Needed: a cover for the top of a robot's left column, where a beam is bolted on and a cable goes down inside. Datum: the column's top, x outward from its inner face, y forward from its middle, z up.

- The column is 40 x 130 with rounded ends, and 35 deep at its waist.
- The beam, 10 thick, comes in over the inner face, up to 60.2 either side of the middle there, and ends at x 32.
- Four bolt heads, 10 across, stand on it at x 11 and 24, y ±20, up to z 16.7.
- The beam has M4 threads, 10 deep, at x 20, y ±32.5.
- An 8 mm cable enters through the inner side at y -45; its top is at z 14.5.
- A motor housing hangs over the column at z 23.
- People grip the column when they move the robot.
- Yearly need: 200.

The height is settled first. The bolt heads end at 16.7 and the motor housing begins at 23, so the cap is 22 high with a 2.5 wall. That leaves 2.8 over the heads and 1 under the housing.

It is moulded in ABS, since the outline is curved and waisted and the top rounds off to front and back, which suits a hand. All walls have 0.6° of draft toward the top.

The inner wall has two notches. One is 121 wide and 10.2 high, for the beam. The other, at y -45, is about 12 wide and reaches z 17, which leaves 2.5 over the cable.

Two posts, 9.5 across, stand on the beam, so the screws press plastic against metal and don't bend the roof. Their heads are countersunk. An M4x20 passes 12 of post and gets 8 of thread.

CAD program (build123d, mm):

```python
"""Left column cap."""

import math
from dataclasses import dataclass
from functools import cache
from build123d import *

UP = (0, 0, 1)
DOWN = (0, 0, -1)
RIGHT = (1, 0, 0)
PITCH = {2.5: 0.45, 3: 0.5, 4: 0.7, 5: 0.8, 6: 1, 8: 1.25}
CLEARANCE = {2.5: 2.9, 3: 3.4, 4: 4.5, 5: 5.5, 6: 6.6}
SINK = 2.24  # ISO 10642 head, in diameters
DRAFT, SHELL = 0.6, 2.5  # of the mouldings
COLUMN_HALF = 65
COLUMN_W = 40
COLUMN_WAIST = 35
COLUMN_TOP = 426
CAP_TOP = 448
CAP_SCREWS = [(20, -32.5), (20, 32.5)]
WAY_Y = 45
BEAM_T = 10


@dataclass(frozen=True)
class Holes:
    """Like holes: their mouths, the way in, diameter and depth. A tapped or reamed blind hole is drilled deeper than it is finished."""

    at: list
    along: tuple
    d: float
    depth: float
    kind: str = "drilled"  # or tapped, reamed, milled, bored
    through: bool = False
    sink: float = 0
    counterbore: tuple = (0, 0)
    pilot: float = 0  # depth of a tap's core hole, if it isn't the usual one
    draft: float = 0

    @property
    def core(self):
        return {"tapped": round(self.d - PITCH.get(self.d, 0), 2), "reamed": self.d - 0.2}.get(self.kind, self.d)

    @property
    def drilled(self):
        return self.pilot or self.depth + (0 if self.through else {"tapped": 3 * PITCH.get(self.d, 0), "reamed": 1}.get(self.kind, 0))

    def seats(self, below=0):
        """Where a screw's head, or a pin, sits in each hole."""
        return [Plane(Vector(p) + Vector(self.along) * (self.counterbore[1] + below), z_dir=-Vector(self.along)).location for p in self.at]


def countersunk(at, along, m, wall, **more):
    return Holes(at, along, CLEARANCE[m], wall, through=True, sink=SINK * m, **more)


def revolved(profile):
    """A round solid about Z from its (radius, z) outline."""
    return Solid.revolve(Face(Wire.make_polygon([(r, 0, z) for r, z in profile])), 360, Axis.Z)


def hole_shapes(holes):
    shapes = []
    for h in holes.values():
        r, (wide, head), slant = h.d / 2, h.counterbore, math.tan(math.radians(h.draft))
        mouth = r + slant * (h.depth - head)
        if head:
            side = [(wide / 2 + slant * head, 0), (wide / 2, -head), (mouth, -head)]
        else:
            side = [(h.sink / 2, 0), (mouth, mouth - h.sink / 2)] if h.sink else [(mouth, 0)]
        side.append((r, -h.depth))
        if h.drilled > h.depth:
            side += [(h.core / 2, -h.depth), (h.core / 2, -h.drilled)]
        point = 0 if h.through or h.kind in ("milled", "bored") else h.core / 2 * math.tan(math.radians(31))
        tool = revolved([(0, 0), *side, (0, -h.drilled - point)])
        shapes += [tool.moved(Plane(p, z_dir=-Vector(h.along)).location) for p in h.at]
    return shapes


def drill(holes):
    """Cuts a table of holes from the piece that is being built."""
    if holes:
        add(hole_shapes(holes), mode=Mode.SUBTRACT)


def outline(corners):
    """A face through corners (x, y), or (x, y, radius) where they are rounded."""
    points = [c[:2] for c in corners]
    turning = sum(a[0] * b[1] - b[0] * a[1] for a, b in zip(points, points[1:] + points[:1]))
    with BuildSketch() as face:
        Polygon(*(points if turning > 0 else points[::-1]), align=None)
        for x, y, radius in (c for c in corners if len(c) == 3):
            fillet(face.vertices().sort_by_distance((x, y, 0))[0], radius)
    return face.sketch


def both(half):
    """Corners of the right half, and their mirror image."""
    return [*half, *((-c[0], *c[1:]) for c in reversed(half))]


def on_z(z, points):
    return [(x, y, z) for x, y in points]


def drafted(face, way, length, mode=Mode.ADD):
    """Extrudes a face of a moulding, narrowing the way it goes."""
    face = face.faces()[0]
    extrude(face if face.normal_at().dot(Vector(way)) > 0 else -face, length, taper=DRAFT, mode=mode)


def boss(root, way, d, length):
    """A moulded post, d across at its free end."""
    add(Solid.make_cone(d / 2 + length * math.tan(math.radians(DRAFT)), d / 2, length, Plane(root, z_dir=way)))


@cache
def column_skin(inset=0.0):
    """Seen from above, from its inner face: round at front and back, waisted between."""
    w, h = COLUMN_W - inset, COLUMN_HALF - inset
    half = [(inset, h), (w, h - 2.5, 17 - inset), (w, 39, 30 - inset)]
    return outline([*((x, -y, *r) for x, y, *r in half), (COLUMN_WAIST - 1.2 - inset, 0, 100 + inset), *reversed(half)])


CAP_H = CAP_TOP - COLUMN_TOP
TONGUE_HALF = 57
CAP_HOLES = {"screws": countersunk(on_z(CAP_H, CAP_SCREWS), DOWN, 4, CAP_H - BEAM_T, draft=DRAFT)}


def column_cap_skin(inset):
    """Its top rounds off toward the front and the back."""
    plan, crown = column_skin(inset), Plane.YZ.offset(-1) * outline(both([(COLUMN_HALF + 0.5 - inset, -1), (COLUMN_HALF + 0.5 - inset, CAP_H - inset, 13 - inset)]))
    with BuildPart() as skin:
        drafted(plan, UP, CAP_H - inset)
        fillet([e for e in skin.edges().group_by(Axis.Z)[-1] if e.center().X > inset + 1], 1 if inset else 3)
        extrude(crown, COLUMN_W + 3, dir=RIGHT, mode=Mode.INTERSECT)
    return skin.part


def column_cap_room(hand):
    """With a notch for the beam, and one at the back for the axis cable."""
    room, half = column_cap_skin(SHELL), TONGUE_HALF + 3.5
    notches = [outline(both([(half + 0.2, 0), (half, BEAM_T + 0.2)])), Pos(hand * WAY_Y, 0) * outline(both([(6.3, 0), (6, CAP_H - 5)]))]
    with BuildPart() as hollow:
        add(room)
        for notch in notches:
            extrude(Plane.YZ.offset(-1) * notch, SHELL + 5, dir=RIGHT)
    return hollow.part


hand = -1

skin, room = column_cap_skin(0), column_cap_room(hand)
with BuildPart() as cap:
    add(skin)
    add(room, mode=Mode.SUBTRACT)
    for x, y in CAP_SCREWS:
        boss((x, y, CAP_H - 1), DOWN, 9.5, CAP_H - BEAM_T - 1)
    drill(CAP_HOLES)

result = cap.part
```
